Background: the outer wall of a small robot's upper arm, which also carries the servo that bends the elbow.

Requirements, in mm from the shoulder's roll axis, y rearward and w up:
- Servo: case 22.8 by 12.2, centred at (0, -32), long side fore and aft. Its ears lie on the wall's inner face, with M2 screws at y ±13.9.
- Front plate, 2 thick, at y -20: tabs 5.6 long at w -35.3 and 6 long at w -17.2.
- Rear plate, 2 thick, at y 20: a tab 5.6 long at w -35.3.
- M2 ties to the opposite wall at (±17.5, -27).
- The shoulder box sweeps a radius of 23 about the roll axis, from y -16 to 18.3. The wall's inner face is 10.25 outward of that axis.
- The forearm comes up to w -41.
- The torso's pods stand behind the shoulders. With the arm swung right back, the wider one lies over this wall: its underside is at y 21.2, out to a radius of 31.5 about the roll axis.
- The servo stalls at 0.22 N m.
- 400 a year, for indoor use.

Two moving neighbours shape this wall: the shoulder box above and the forearm below. Between them it is a band from w -22.7 to -40.5, laser-cut from 2 mm acrylic.

The band's upper inner edge is √(10.25² + 22.7²) = 24.9 mm from the roll axis, so the box passes with 1.9 mm to spare. Ahead of the box a strip rises to w -11.5, to reach the front plate's upper tab. Its rear edge at y -16.7 stays 0.7 mm clear.

Behind, the band ends at y 21 down to w -30, and so passes under the pod with only 0.2 mm to spare. Below that it widens to y 23.2 for the rear plate's slot: there it is at least √(10.25² + 30²) = 31.7 mm from the roll axis, just beyond the pod's corner.

Neither gap is enough. The wall can shift 0.15 mm in its slots, and a swing 1° too far lifts the band by 32 × sin 1° = 0.6 mm at the pod's rear edge, 32 mm behind the shoulder's pitch axis. So the pod must be set 1 mm higher, which leaves 1.2 mm under it and 1 mm at its corner.

The servo's window is 23.3 by 12.7, which leaves 2.95 mm of plate above and 2.15 mm below. At stall the ear screws, 27.8 mm apart, share the torque as a pair of 0.22 / 0.0278 = 8 N.

Tab slots are 2.3 mm wide for 2 mm sheet, with 2.05 mm left outside them. The two tie holes sit beyond the servo's ears, where their screws pass its case.

The model, in build123d:

```python
"""Upper arm outer."""

from build123d import *

SHEET = 2  # extruded acrylic to ISO 7823-2, within 0.2
SLOT_PLAY = 0.3  # across a tab: 0.2 for the sheet and 0.1 for the cut
TAB_PLAY = 0.1
CORNER = 0.8  # radius on the plates' corners
M2_HOLE = 2.2
SERVO_L, SERVO_W = 22.8, 12.2
SERVO_EAR_PITCH = 27.8
SERVO_NEAR = 6.1  # axis to the case's near end
SERVO_MID = SERVO_NEAR - SERVO_L / 2
EAR_HOLES = [SERVO_MID + k * SERVO_EAR_PITCH / 2 for k in (1, -1)]
WINDOW = (SERVO_L + 0.5, SERVO_W + 0.5)  # the micro servo's standard cut-out
FORK = 19  # inner faces of the plates that a box turns between
UPPER_ARM = 32
ARM_EDGE = FORK + 2 * SHEET + 0.2
ARM_SIDE = [(-ARM_EDGE, -11.5), (-16.7, -11.5), (-16.7, -22.7), (FORK + SHEET, -22.7), (FORK + SHEET, -30), (ARM_EDGE, -31.5), (ARM_EDGE, -40.5), (-ARM_EDGE, -40.5)]  # stepped behind to pass under the pods
ARM_TABS = [(-35.3, 5.6), (-17.2, 6)]  # the fork's rear plate has the lower pair only
ARM_TIES = [(-17.5, -27), (17.5, -27)]
ELBOW_Y = SERVO_MID
BODY_Y = FORK + SHEET / 2


def outline(points, radius=CORNER, mode=Mode.ADD):
    """A polygon with rounded corners."""
    with BuildSketch(mode=Mode.PRIVATE) as shape:
        Polygon(*points, align=None)
        fillet(shape.vertices(), radius)
    add(shape.sketch, mode=mode)


def holes(points, d=M2_HOLE):
    with Locations(*points):
        Circle(d / 2, mode=Mode.SUBTRACT)


def patch(x, y, wide, high, mode=Mode.ADD, angle=0):
    with Locations((x, y)):
        Rectangle(wide, high, rotation=angle, mode=mode)


def tab_slot(x, y, length, angle=90):
    patch(x, y, length + TAB_PLAY, SHEET + SLOT_PLAY, Mode.SUBTRACT, angle)


def servo_window(x, y, near):
    """Window and ear holes for a servo whose axis is at x, y and whose near end points that way."""
    with Locations(Location((x, y), near)):
        with Locations((SERVO_MID, 0)):
            RectangleRounded(*WINDOW, CORNER, mode=Mode.SUBTRACT)
        holes([(a, 0) for a in EAR_HOLES])


outer = True

with BuildPart() as plate:
    with BuildSketch():
        outline(ARM_SIDE)
        for tab in ARM_TABS:
            tab_slot(-BODY_Y, *tab)
        tab_slot(BODY_Y, *ARM_TABS[0])
        holes(ARM_TIES)
        if outer:
            servo_window(ELBOW_Y, -UPPER_ARM, 180)
        else:
            holes([(ELBOW_Y, -UPPER_ARM)])
    extrude(amount=SHEET)

result = plate.part
```
